Coolant enters a pump through oval windows in the side of its round 304 inlet housing. Each window needs a screen that is never taken out.

Taking the window's centre as datum:
- The window is 43 mm long, measured straight across, and 24 mm high.
- The screen sits against the housing's inner wall, radius 53 mm, which is straight from 16 mm below the centre to 17 mm above it.
- The next window's centre is 120° away.
- Chips of 4 mm and over must stay out. Finer grit may pass.
- Three windows and a bottom inlet share 40 l/min, so the screen should take little pressure.
- Water emulsion, up to 60 °C.
- 60,000 a year.

A perforated 304 sheet, 0.8 mm thick, does this with no frame. It is pierced, blanked and then curved to lie against the 53 mm wall, and the same steel as the housing lets it be spot welded there.

It measures 64 mm round the curve and 32 mm high. That leaves about 10 mm at each end of the window for the welds and 4 mm above and below, and it stays on the straight part of the wall.

The holes are 2.5 mm, safely under the 4 mm chip, on a 4.2 mm staggered pitch. The 1.7 mm webs between them are twice the sheet's thickness, so the punches don't tear them. Holes fill only the oval, because any beyond it would open onto solid wall. There are 61, or about 300 mm² less what the window's edge covers. Even if the three screens carried all the flow, it would pass at under 1 m/s.

The model, in CadQuery:

```python
"""Side screen. The origin is on the housing's axis, level with the window's centre, which lies toward +x; z is up."""

import math
import cadquery as cq

STACK_D = 110
STACK_R = STACK_D / 2
CUP_T = 2
SHEET = 0.8
OVAL_L = 43
OVAL_W = 24
SCREEN_L, SCREEN_W, SCREEN_HOLE, SCREEN_PITCH = 64, 32, 2.5, 4.2


def staggered(pitch, keep):
    """Centres of a 60 degree perforation, where keep(x, y) holds."""
    grid = [((i + j % 2 / 2) * pitch, j * pitch * math.sqrt(3) / 2) for j in range(-12, 13) for i in range(-12, 13)]
    return [p for p in grid if keep(*p)]


SCREEN_R = STACK_R - CUP_T - SHEET / 2
SCREEN_HOLES = staggered(SCREEN_PITCH, lambda s, z: math.hypot(max(abs(s) - (OVAL_L - OVAL_W) / 2, 0), z) < OVAL_W / 2)

arc = math.degrees(SCREEN_L / SCREEN_R)
screen = (
    cq.Workplane("XZ")
    .moveTo(SCREEN_R, 0)
    .rect(SHEET, SCREEN_W)
    .revolve(arc, (0, 0, 0), (0, 1, 0))
    .rotate((0, 0, 0), (0, 0, 1), -arc / 2)
)

hole = cq.Workplane("YZ", origin=(SCREEN_R, 0, 0)).circle(SCREEN_HOLE / 2).extrude(SHEET, both=True).val()
holes = (
    cq.Workplane("XY")
    .pushPoints([cq.Location((0, 0, z), (0, 0, 1), math.degrees(s / SCREEN_R)) for s, z in SCREEN_HOLES])
    .eachpoint(lambda loc: hole.moved(loc))
)

result = screen.cut(holes)
```
